Each wing of a flapping drone is moved by a rod with a bought ball end at either end, and this is the piece between the two. The ball centres must be 51.5 mm apart, the same on both sides of the aircraft, or the wings won't match. A ball end measures 15 mm from its ball's centre to the end of its 4.8 mm shank, which is tapped M3, 7.5 mm deep. The rod is pulled and pushed with up to 275 N, 5.5 times a second at most, outdoors and uncoated. The yearly need is twenty.

Length is what matters, so I don't leave it to a thread that someone sets by eye. The piece has a 4 mm body, 21.5 mm long, with an M3 stud on each end. Both ball ends screw up to the body's shoulders, and 15 + 21.5 + 15 gives the 51.5 mm. One is then backed off by up to half a turn, 0.25 mm, to set the two eyes square to each other, and threadlocker holds both.

For the shoulder to seat, the thread must not run into it. A relief of 2.3 mm diameter and 1.1 mm length clears the thread's end. It is also the weakest section: 275 N over 4.15 mm2 is 66 MPa, low for steel. The studs are 6.5 mm long and stop 1 mm short of the bottom of the tapped holes.

It is turned from 303 stainless, which cuts well and needs no coating.

The model, in build123d:

```python
"""Push rod."""

import math
from build123d import *

THROW = 12
CRANK_X = 14.5
CRANK_THICK = 6
BIG_BALL = dict(bore=3, ball=7, neck=4.4, wide=11, ring=10.5, thick=3, shank=4.8, reach=15, thread=7.5)  # M3 ball link with a PTFE liner
ROD_X = CRANK_X + CRANK_THICK + BIG_BALL["wide"] / 2
ROD_D, ROD_THREAD, ROD_RELIEF = 4, 6.5, (2.3, 1.1)                   # threads on which the ball ends are clocked and locked
HINGE_Z, LEVER, DIHEDRAL = 45, 30, 38           # hinge above the crankshaft; wrist from the hinge; degrees


def polar(r, degrees):
    return r * math.cos(math.radians(degrees)), r * math.sin(math.radians(degrees))


def turned(profile):
    """A round piece from (diameter, z) corners."""
    with BuildPart() as piece:
        with BuildSketch(Plane.XZ):
            Polygon(*[(d / 2, z) for d, z in profile], align=None)
        revolve(axis=Axis.Z)
    return piece.part


WRIST = (polar(LEVER, DIHEDRAL)[0], HINGE_Z + polar(LEVER, DIHEDRAL)[1])
PUSH_ROD = math.dist(WRIST, (ROD_X, THROW))
ROD_MIDDLE = PUSH_ROD / 2 - BIG_BALL["reach"]

end = ROD_MIDDLE + ROD_THREAD
neck, start = ROD_RELIEF[0], ROD_MIDDLE + ROD_RELIEF[1]
half = [(ROD_D, ROD_MIDDLE), (neck, ROD_MIDDLE), (neck, start), (3, start), (3, end - 0.4), (2.2, end), (0, end)]   # M3 with a relief

result = turned([(d, -z) for d, z in half[::-1]] + half)
```
